You have the shaft of a direct-drive underwater thruster: 5 N m peak, about 4,500 rpm, 360 N of thrust in either direction. Measure from its front end.

Two 12 x 28 x 8 bearings sit at 0 to 8 and 99 to 107. The front one floats; the rear one takes the thrust. The rotor is a row of pressed parts with 15 mm bores, from 24 to 84.5, put on from the front. Behind the rear bearing a loose sleeve of 12 mm bore covers 107 to 145, and the lip seals run on it. Water must not pass under it; its outer end is wet. The propeller has a 10 mm bore and sits from 139 to 175, against the sleeve's flange. A 4 mm cross pin at 143 drives it, and an M8 locknut with a 1.6 mm washer clamps it with 1,250 N.

The outer end lives in salt water. We build 1,000 a year.

Because the tail end is wet, the whole shaft is 316 stainless, turned between centres and ground where parts fit. It is 188 mm long.

The diameters step so that each part slides on from its own end. From the front come a 12.006 mm journal, a 14.8 mm pilot and the 15.02 mm rotor seat. The pilot lets the rotor parts slide freely until they reach their press fit. In a bore at the top of H7, 15.018 mm, a plain seat would leave only 0.002 mm of press to carry 5 N m. The seat's first 25 mm therefore has a straight knurl 0.15 mm deep. Its ridges stand 0.075 mm above the seat, 15.17 mm across, and bite 0.076 mm into even that bore; behind it the seat stays ground. A 17 mm collar stops the rotor parts at 84.5, and its rear face locates the thrust bearing.

Behind the rear journal the sleeve's seat is 11.97 mm, so the sleeve can be pulled off by hand. A groove at 134 to 136 holds an O-ring against its bore.

The propeller seat is 9.95 mm with a 4.1 mm cross hole, so the pin slips in. Torque leaves the shaft there. The 6.2 mm relief before the thread therefore carries only the nut's pull and reverse thrust: (1,250 + 360)/30 = 54 MPa.

The part in CadQuery (millimetres):

```python
"""Shaft. Z0 is its front end; the stations (..._AT) count from a point 8 mm ahead of it."""

from math import radians, tan
import cadquery as cq

EDGE = 0.3  # broken edge at the pilot's front shoulder
LEAD = 0.5  # lead-in chamfer
SMALL_GROOVE_W = 2
SMALL_GROOVE_DEPTH = 1.15
BEARING_BORE = 12
BEARING_W = 8
FRONT_BEARING_AT, REAR_BEARING_AT = 8, 107
STATOR_AT = 36
LAMINATION_T, LAMINATIONS = 0.35, 150
STACK_L = LAMINATION_T * LAMINATIONS
RING_L = 4
PROP_AT = 147
PROP_HUB_L = 36
PIN_SET = 4
PIN_HOLE_D = 4.1
TRACK_AT = REAR_BEARING_AT + BEARING_W
PROP_M, SHAFT_END_AT = 8, 196
JOURNAL_D, SLEEVE_SEAT_D, ROTOR_SEAT_D, PILOT_D, COLLAR_D, PROP_SEAT_D = 12.006, 11.97, 15.02, 14.8, 17, 9.95  # k5 journals
THREAD_RELIEF_D, THREAD_RELIEF_W, CENTRE_DEPTH = 6.2, 2.5, 2.6
KNURL_L, KNURL_DEPTH, KNURL_RIDGES = 25, 0.15, 118  # straight knurl, 0.4 pitch, under the front ring and the core; behind it the seat is ground
COLLAR_AT = STATOR_AT + STACK_L + RING_L
PILOT_END_AT = STATOR_AT - RING_L - 1
KNURL_D, KNURL_END_AT = ROTOR_SEAT_D + KNURL_DEPTH, PILOT_END_AT + KNURL_L  # half the knurl's depth stands above the seat
SHAFT_RING_AT = 142
SHOULDER_AT = 146
PROP_SEAT_END_AT = PROP_AT + PROP_HUB_L - 1


def half_section(*corners):
    """A section to revolve about Z, from (diameter, z) corners."""
    return cq.Workplane("XZ").polyline([(d / 2, z) for d, z in corners]).close()


def groove(d, root, z, width):
    """Corners of a groove that starts at z on a diameter d."""
    return [(d, z), (root, z), (root, z + width), (d, z + width)]


SHAFT_GROOVE_D = BEARING_BORE - 2 * SMALL_GROOVE_DEPTH

relief = PROP_SEAT_END_AT + THREAD_RELIEF_W
front_shoulder = FRONT_BEARING_AT + BEARING_W
centre = 2 * CENTRE_DEPTH * tan(radians(30))
corners = [
    (0, FRONT_BEARING_AT + CENTRE_DEPTH), (centre, FRONT_BEARING_AT), (JOURNAL_D - 2 * LEAD, FRONT_BEARING_AT), (JOURNAL_D, FRONT_BEARING_AT + LEAD), (JOURNAL_D, front_shoulder),
    (PILOT_D - 2 * EDGE, front_shoulder), (PILOT_D, front_shoulder + EDGE), (PILOT_D, PILOT_END_AT - LEAD), (KNURL_D, PILOT_END_AT), (KNURL_D, KNURL_END_AT), (ROTOR_SEAT_D, KNURL_END_AT),
    (ROTOR_SEAT_D, COLLAR_AT), (COLLAR_D, COLLAR_AT), (COLLAR_D, REAR_BEARING_AT), (JOURNAL_D, REAR_BEARING_AT), (JOURNAL_D, TRACK_AT),
    (SLEEVE_SEAT_D, TRACK_AT), *groove(SLEEVE_SEAT_D, SHAFT_GROOVE_D, SHAFT_RING_AT, SMALL_GROOVE_W), (SLEEVE_SEAT_D, SHOULDER_AT - LEAD), (SLEEVE_SEAT_D - 2 * LEAD, SHOULDER_AT),
    (PROP_SEAT_D, SHOULDER_AT), (PROP_SEAT_D, PROP_SEAT_END_AT - LEAD), (PROP_SEAT_D - 2 * LEAD, PROP_SEAT_END_AT),
    (THREAD_RELIEF_D, PROP_SEAT_END_AT), (THREAD_RELIEF_D, relief), (PROP_M, relief), (PROP_M, SHAFT_END_AT - 1),
    (PROP_M - 2, SHAFT_END_AT), (centre, SHAFT_END_AT), (0, SHAFT_END_AT - CENTRE_DEPTH)]
shaft = half_section(*[(d, at - FRONT_BEARING_AT) for d, at in corners]).revolve(360, (0, 0), (0, 1))

pin_hole = (
    cq.Workplane("YZ", origin=(0, 0, PROP_AT + PIN_SET - FRONT_BEARING_AT))
    .circle(PIN_HOLE_D / 2)
    .extrude(PROP_SEAT_D, both=True)
)

# the knurl's 90 degree grooves, drawn a little past its ridges
reach = 1.2 * KNURL_DEPTH
notch = cq.Wire.makePolygon([cq.Vector(0, 0, 0), cq.Vector(reach, -reach, 0), cq.Vector(reach, reach, 0)], close=True)
knurl = (
    cq.Workplane("XY", origin=(0, 0, PILOT_END_AT - LEAD - FRONT_BEARING_AT))
    .polarArray(KNURL_D / 2 - KNURL_DEPTH, 0, 360, KNURL_RIDGES)
    .eachpoint(lambda loc: notch.moved(loc), useLocalCoordinates=True)
    .extrude(LEAD + KNURL_L)
)

result = shaft.cut(pin_hole).cut(knurl)
```
